This gear turns one of the robot's climbing flippers through 190 degrees, with up to 5.0 N m at its shaft. Eight a year.

Take the end face of the shaft's inner ball bearing as zero and measure inward along the shaft. The bearing's inner ring is 12 in outside diameter there. The shaft is pushed in blind from the bearing's side. Its 6.9 mm square reaches from just outside zero to 22 inward, with a conical seat for an M4 set screw at 16.5.

The driving pinion has 17 teeth of module 1.5, 36 from the shaft's axis, and its teeth span 1.1 to 11.3. A greased plastic thrust face, a ring 29 to 36 in diameter, stands at 1.2. The gear has to run against it when the flipper is pulled outward. From 10 inward there is only a round passage of 18.8 diameter, and leads pass beyond 22.5.

A 36 mm centre distance with a 17-tooth pinion fixes 31 teeth. At 5.0 N m the tooth force is 5,020 / 23.25 = 216 N. On a face 6.5 wide that bends a tooth to about 216 / (6.5 × 1.5 × 0.36) = 62 MPa, which is easy for 7075-T6.

The toothed disc lies from 1.5 to 8 inward, so its face is 0.3 off the thrust ring. A 12 mm nose reaches on to the bearing's inner ring and touches nothing else. The other way, an 18 mm hub runs through the passage to 20.5, which gives the square a long grip and room for the M4 set screw.

The square is broached to 7.0. Its mouth is sunk to 10.4 across, because the shaft arrives blind and must find its own way in. Eight 8 mm holes lighten the disc and leave 3 mm of rim under the teeth. The blank is turned, then broached, tapped and hobbed.

The model, in CadQuery:

```python
"""Pivot gear. On the flipper shaft's inner square.

z counts outward from the robot's middle plane. The bearing's end face, the brief's zero, lies at z = TUBE_IN, and inward is -z.
"""

import math
import cadquery as cq

TUBE_IN = 29.5
HUB_IN = 9
SET_SCREW_Y = 13
TEETH_IN = 21.5
TEETH_OUT = 28
B6700 = (10, 15, 4, 12)
SQUARE = 7
HUB_D = 18
SQUARE_MOUTH = 10.4
MODULE = 1.5
PIVOT_TEETH = 31
BACKLASH = 0.1
PIVOT_WINDOWS = (14.2, 8, 8)


def lead_in(d, z, size):
    """A 45 degree chamfer on the mouth of a bore that opens toward +z."""
    return turned((0, z - size), (d, z - size), (d + 2 * size, z), (0, z))


def turned(*profile):
    """Revolves a profile of (diameter, z) corners about z."""
    return cq.Workplane("XZ").polyline([(d / 2, z) for d, z in profile]).close().revolve(360, (0, 0), (0, 1))


def polar(r, degrees):
    return r * math.cos(math.radians(degrees)), r * math.sin(math.radians(degrees))


def tip_diameter(module, teeth):
    return module * (teeth + 2)


def gear(module, teeth, z0, z1, backlash=BACKLASH):
    """Involute spur gear, 20 degrees, a tooth on +x."""
    pitch, alpha = module * teeth / 2, math.radians(20)
    base, tip, root = pitch * math.cos(alpha), tip_diameter(module, teeth) / 2, pitch - 1.25 * module
    thick = module * math.pi / 2 - backlash

    def half(r):
        a = math.acos(min(base / r, 1))
        return math.degrees(thick / 2 / pitch + math.tan(alpha) - alpha - math.tan(a) + a)

    start = max(base, root)
    middle = (start + tip) / 2
    foot = half(start)
    step = 360 / teeth
    outline = cq.Workplane("XY", origin=(0, 0, z0)).moveTo(*polar(root, -foot))
    for k in range(teeth):
        a = k * step
        outline = (
            outline.lineTo(*polar(start, a - foot))
            .threePointArc(polar(middle, a - half(middle)), polar(tip, a - half(tip)))
            .threePointArc(polar(tip, a), polar(tip, a + half(tip)))
            .threePointArc(polar(middle, a + half(middle)), polar(start, a + foot))
            .lineTo(*polar(root, a + foot))
            .threePointArc(polar(root, a + step / 2), polar(root, a + step - foot))
        )
    return outline.close().extrude(z1 - z0)


hub = turned(
    (0, HUB_IN),
    (HUB_D - 1, HUB_IN),
    (HUB_D, HUB_IN + 0.5),
    (HUB_D, TEETH_OUT),
    (B6700[3], TEETH_OUT),
    (B6700[3], TUBE_IN),
    (0, TUBE_IN),
)
square = cq.Workplane("XY", origin=(0, 0, HUB_IN)).rect(SQUARE, SQUARE).extrude(TUBE_IN - HUB_IN)
windows = (
    cq.Workplane("XY", origin=(0, 0, TEETH_IN))
    .polarArray(PIVOT_WINDOWS[0], 0, 360, PIVOT_WINDOWS[1])
    .circle(PIVOT_WINDOWS[2] / 2)
    .extrude(TEETH_OUT - TEETH_IN)
)
set_screw = cq.Workplane("YZ", origin=(0, 0, SET_SCREW_Y)).circle(4 / 2).extrude(HUB_D)  # M4

result = (
    gear(MODULE, PIVOT_TEETH, TEETH_IN, TEETH_OUT)
    .union(hub)
    .cut(square)
    .cut(lead_in(SQUARE - 0.2, TUBE_IN, (SQUARE_MOUTH - SQUARE + 0.2) / 2))
    .cut(windows)
    .cut(set_screw)
)
```
